- Lower half of the clamp that holds one rotor arm of a spraying multicopter in its frame.
- Datum: the arm's axis, above the middle of the screw pattern; x outward, z up.
- The arm is a 30 mm aluminium tube with a 1 mm wall. It has a 4.05 mm hole in its underside at x = -17.5, by which it must be kept from turning and from sliding out.
- The frame's floor lies at z = -25. The upper half of the clamp comes down to z = 0.5.
- Four M4 screws at x = ±18, y = ±19.5 come up through the floor and thread into the upper half.
- Worst load: 160 N upward at the motor, 482 mm out from the datum.
- Every gram is carried in flight. Pesticide mist reaches it.
- 1,600 a year.

The lift tries to tip the tube in the clamp, so the two ends do the work and the middle mostly adds weight. I mill a 46 x 48 mm block of 6061 and open it with a 24 mm square window and a waist on each side. Two end bars remain, joined by webs about 6 mm wide. The inner bar takes roughly 160 x 464 / 35 = 2.1 kN. Spread over 11 mm of a 30 mm tube, that is some 6 MPa.

The block stops 0.5 mm below the axis. With the upper half's own 0.5 mm there is a 1 mm gap, so the screws close on the tube and not on each other's faces. Their holes are 4.5 mm.

A 3.98 mm hole goes through the 10 mm of metal under the tube at x = -17.5. A 4 mm dowel pressed into it stands up into the tube's hole and fixes both angle and length. The window's corners are rounded to 5.5 mm, which an 8 mm cutter can follow.

CAD program (build123d, mm):

```python
"""Lower seat."""

from build123d import *

ARM_Z = 428
CLEAR = {3: 3.4, 4: 4.5, 5: 5.5, 6: 6.6, 8: 9}  # ISO 273 medium
BELLY_Z = 401
FLOOR_T = 2
FLOOR_Z = BELLY_Z + FLOOR_T
SEAT_L = 46
SEAT_W = 48
SEAT_SCREWS = [(x, y) for x in (-18, 18) for y in (-19.5, 19.5)]
SEAT_SPLIT, SEAT_WAIST, SEAT_WINDOW = 0.5, 36, 24
DOWEL_X = -17.5
DOWEL_TIGHT = 3.98
TUBE_D = 30


def seat(bottom, top, hole):
    """Half of the clamp that holds an arm between the plates; the tube lies along x."""
    with BuildPart() as half:
        with BuildSketch(Plane.XY.offset(bottom)):
            RectangleRounded(SEAT_L, SEAT_W, 2)
            with Locations((0, SEAT_WAIST), (0, -SEAT_WAIST)):
                RectangleRounded(SEAT_WINDOW + 2, SEAT_WAIST, 5.5, mode=Mode.SUBTRACT)
            RectangleRounded(SEAT_WINDOW, SEAT_WINDOW, 5.5, mode=Mode.SUBTRACT)
        extrude(amount=top - bottom)
        Cylinder(TUBE_D / 2, SEAT_L, rotation=(0, 90, 0), mode=Mode.SUBTRACT)
        with Locations(*SEAT_SCREWS):
            Hole(hole / 2)
    return half.part


with BuildPart() as half:
    add(seat(FLOOR_Z - ARM_Z, -SEAT_SPLIT, CLEAR[4]))
    with Locations((DOWEL_X, 0)):
        Hole(DOWEL_TIGHT / 2)

result = half.part
```
